- Middle piece of a heavy robot's wrist. It tilts ±130° in a fork and carries the last motor, its reducer and the tool.
- Datum: the point where tilt axis and tool axis cross.
- Fork: 200 mm between its arms, 174 mm between the 136 mm bosses round the tilt axis; closed from 183 mm behind the datum.
- Tilt shafts bolt on 84 mm to each side, on 50 mm spigots with one 10 mm dowel each. Geared side: eleven M12 screws on a 76 mm circle, 16 mm deep in thread, 65 kN each. Other side: eight M10 on 66 mm; this shaft has a 42 mm bore.
- Motor: 100 mm square, 175 mm long, 80 mm pilot, four M8 on 115 mm. Its flange seats 62 mm ahead of the datum and its body points back. Its leads leave the side at the tilt axis and go out through the hollow shaft.
- Reducer, in oil: seats 126 mm ahead; body 152 mm, 30 mm deep; twelve M8 on 173 mm.
- Rear cover, over the motor's tail: 156 × 128 mm, on a gasket; four M6 at 138 × 80 mm, the longer way along the tilt axis.
- Moment about the tilt axis: 1,150 N m held, 2,600 peak.
- Dust and splashes; 1,500 a year.

The geared side settles the material. Each M12 screw pulls 65 kN on 16 mm of thread, 65,000 / (π × 12 × 16) = 108 MPa in shear, about where cast aluminium yields. So I take ductile iron, sand cast on one core.

The motor slides in from behind, into a room 112 mm square that leaves 6 mm all round. That leaves 28 mm to the side faces, enough for blind M12 threads, and 14 mm above and below. The rear face lies only 75 mm behind the tilt axis; the motor's tail stands out, and a cover takes it.

On the hollow shaft's side the spigot bore is 30 mm deep and breaks into the motor room. On the geared side it is 6 mm deep and stays blind. A cast channel, 18 mm wide, gives the leads room to slide as the motor goes in. Ahead of the motor the casting widens to the reducer's 192 mm flange and forms its oil room, with two plug ports. Two 6 mm seats take calibration pins.

The part in CadQuery (millimetres):

```python
"""Tilt housing."""

import math
import cadquery as cq


def polar(r, angle):
    return r * math.cos(math.radians(angle)), r * math.sin(math.radians(angle))


def ring(circle, count, start=0):
    return tuple(polar(circle / 2, start + 360 * k / count) for k in range(count))


def grid(xs, ys):
    return tuple((x, y) for x in xs for y in ys)


def facing(way, x=0, y=0, z=0):
    """A place on a face that looks along one of the axes."""
    normal = tuple((1 if way[0] == "+" else -1) * (way[1] == name) for name in "XYZ")
    return cq.Plane(origin=(x, y, z), xDir=(0, 1, 0) if way[1] == "X" else (1, 0, 0), normal=normal)


CENTRE = ((0, 0),)
STOCK = 3
LEAD_IN = 0.8
PITCH = {6: 1, 8: 1.25, 10: 1.5, 12: 1.75}
PLUG_M = 16
PLUG_PITCH = 1.5
PLUG_LENGTH = 12
PLUG_COLLAR = 21
# Bolts are (points, m, length, grip): screws through a joint face; the heads bear grip above it
MOTOR_SIDE, MOTOR_PILOT = 100, 80
MOTOR_BOLTS = (ring(115, 4, 45), 8, 25, 11)
REDUCER_FLANGE_D, REDUCER_BODY, REDUCER_REAR = 192, 152, 30
REDUCER_BOLTS = (ring(173, 12, 15), 8, 30, 16)
FORK_SEAL_BORE, BEND_SEAL_BORE = 85, 100
TILT_HALF, TILT_HIGH, TILT_REAR, TILT_PILOT, TILT_ROOM, MOTOR_6_X, REDUCER_6_X = 84, 70, -75, 50, 112, 62, 126
BEND_RING = ring(76, 12)
TRUNNION_RING = ring(66, 10)
TRUNNION_DOWEL_D = 10
BEND_BOLTS, FINGER_BOLTS = (BEND_RING[1:], 12, 70, 54), (TRUNNION_RING[1:5] + TRUNNION_RING[6:], 10, 80, 62)
LEAD_WAY_W, LEAD_WAY_TOP = 18, 72  # the channel in which the leads of motor 6 slide to the hollow trunnion
TILT_COVER_BOLTS = (grid((-69, 69), (-40, 40)), 6, 20, 8)


def turn(profile, at, points=CENTRE):
    """Revolves an (r, z) profile about the place's z, at each of the points."""
    solid = cq.Workplane("XZ").polyline(profile).close().revolve(360, (0, 0, 0), (0, 1, 0)).val()
    return cq.Workplane(at).pushPoints(points).eachpoint(lambda loc: solid.moved(loc), True)


def boss(d, z0, z1, at):
    """A cast boss, d across at z1, with draft toward z0."""
    return turn([(0, z0), (d / 2 + abs(z1 - z0) / 25, z0), (d / 2, z1), (0, z1)], at)


def block(w, h, z0, z1, at, r, x=0):
    """A block along X with rounded corners."""
    return (
        cq.Workplane(at)
        .workplane(offset=z0)
        .center(x, 0)
        .rect(w, h)
        .extrude(z1 - z0)
        .edges("|X")
        .fillet(r)
    )


def seat(at, d, above=10):
    """A round face."""
    return cq.Workplane(at).circle(d / 2).extrude(above)


def bore(at, d, depth):
    """A fitting bore with a lead-in."""
    r = d / 2
    return turn([(0, -depth), (r, -depth), (r, -LEAD_IN), (r + 1.5 * LEAD_IN, LEAD_IN / 2), (0, LEAD_IN / 2)], at)


def drilled(at, points, d, depth, above=0, point=140):
    """Holes with the drill's point."""
    r, top = d / 2, above + 0.5
    tip = -depth - r / math.tan(math.radians(point / 2))
    return turn([(0, top), (r, top), (r, -depth), (0, tip)], at, points)


def threads(at, points, m, depth, pitch):
    """Tapped holes, with the core drilled deeper than the thread."""
    r, core, end = m / 2, (m - pitch) / 2, -depth - 2 * pitch
    tip = end - core / math.tan(math.radians(70))
    return turn([(0, 0.5), (r, 0.5), (r, -depth), (core, -depth), (core, end), (0, tip)], at, points)


def tapped(at, bolts):
    """The threads under a joint face."""
    points, m, length, grip = bolts
    return threads(at, points, m, math.ceil(length - grip + 1.6 * PITCH[m]), PITCH[m])


ALONG = facing("+X")
TILT_SIDES = [facing("-Y", 0, -TILT_HALF), facing("+Y", 0, TILT_HALF)]
TILT_BACK, MOTOR_6, TILT_NOSE = facing("-X", TILT_REAR), facing("-X", MOTOR_6_X), facing("+X", REDUCER_6_X)
TILT_PORTS = [facing("-Z", 80, 0, -91), facing("+Z", 80, 0, 91)]

# A drafted, crowned body: the outline at levels (z, inset)
levels = [(4 - TILT_HALF, 5), (8 - TILT_HALF, 2), (0, 0), (TILT_HALF - 8, 2), (TILT_HALF - 4, 5)]
length = 80 - (TILT_REAR - STOCK - 2)
outlines = [
    cq.Sketch()
    .rect(length - 2 * inset, 2 * (TILT_HIGH - inset))
    .vertices()
    .fillet(10 - inset)
    .moved(cq.Location((0, 0, z)))
    for z, inset in levels
]
skin = cq.Workplane("XZ").placeSketch(*outlines).loft(ruled=True)

nose = REDUCER_FLANGE_D / 2
skin = skin.union(
    turn([(0, 45), (66, 45), (84, 74), (nose, 92), (nose, REDUCER_6_X + STOCK), (0, REDUCER_6_X + STOCK)], ALONG)
)
for side, seal_bore in zip(TILT_SIDES, (BEND_SEAL_BORE, FORK_SEAL_BORE)):
    skin = skin.union(boss(seal_bore + 7, -8, STOCK, side))
for port in TILT_PORTS:
    skin = skin.union(boss(30, -22, STOCK, port))

room_end = MOTOR_6_X - TILT_REAR + 30
room = (
    block(TILT_ROOM, TILT_ROOM, STOCK, room_end, MOTOR_6, 22)
    .union(block(LEAD_WAY_TOP, LEAD_WAY_W, MOTOR_6_X, room_end, MOTOR_6, 6, x=LEAD_WAY_TOP / 2))
    .union(
        turn([(0, 50), (36, 50), (36, 82), (46, 82), (72, 97), (72, REDUCER_6_X + 30), (0, REDUCER_6_X + 30)], ALONG)
    )
)

piece = (
    skin.cut(room)
    .cut(seat(TILT_NOSE, REDUCER_FLANGE_D + 8))
    .cut(bore(TILT_NOSE, REDUCER_BODY, REDUCER_REAR + 2))
    .cut(tapped(TILT_NOSE, REDUCER_BOLTS))
    .cut(block(190, 170, 0, 10, TILT_BACK, 25))
    .cut(tapped(TILT_BACK, TILT_COVER_BOLTS))
    .cut(block(MOTOR_SIDE + 4, MOTOR_SIDE + 4, 0, 5, MOTOR_6, 25))
    .cut(bore(MOTOR_6, MOTOR_PILOT, 22))
    .cut(tapped(MOTOR_6, MOTOR_BOLTS))
)

for side, depth, bolts, points in zip(TILT_SIDES, (6, 30), (BEND_BOLTS, FINGER_BOLTS), (BEND_RING, TRUNNION_RING)):
    piece = (
        piece.cut(seat(side, BEND_SEAL_BORE + 14))
        .cut(bore(side, TILT_PILOT, depth))
        .cut(tapped(side, bolts))
        .cut(drilled(side, points[:1], TRUNNION_DOWEL_D, 17))
    )

# Oil ports: a thick wall has a smaller hole behind the thread
for port in TILT_PORTS:
    piece = (
        piece.cut(seat(port, PLUG_COLLAR + 2, 8.5))
        .cut(threads(port, CENTRE, PLUG_M, PLUG_LENGTH + 2, PLUG_PITCH))
        .cut(drilled(port, CENTRE, 8, 54))
    )

# Seats for the pins of the calibration gauge
for mark in (facing("+Z", 0, 68, 68.5), facing("+Z", 112, 0, REDUCER_FLANGE_D / 2)):
    piece = piece.cut(drilled(mark, CENTRE, 6, 8, above=2, point=118))

result = piece
```
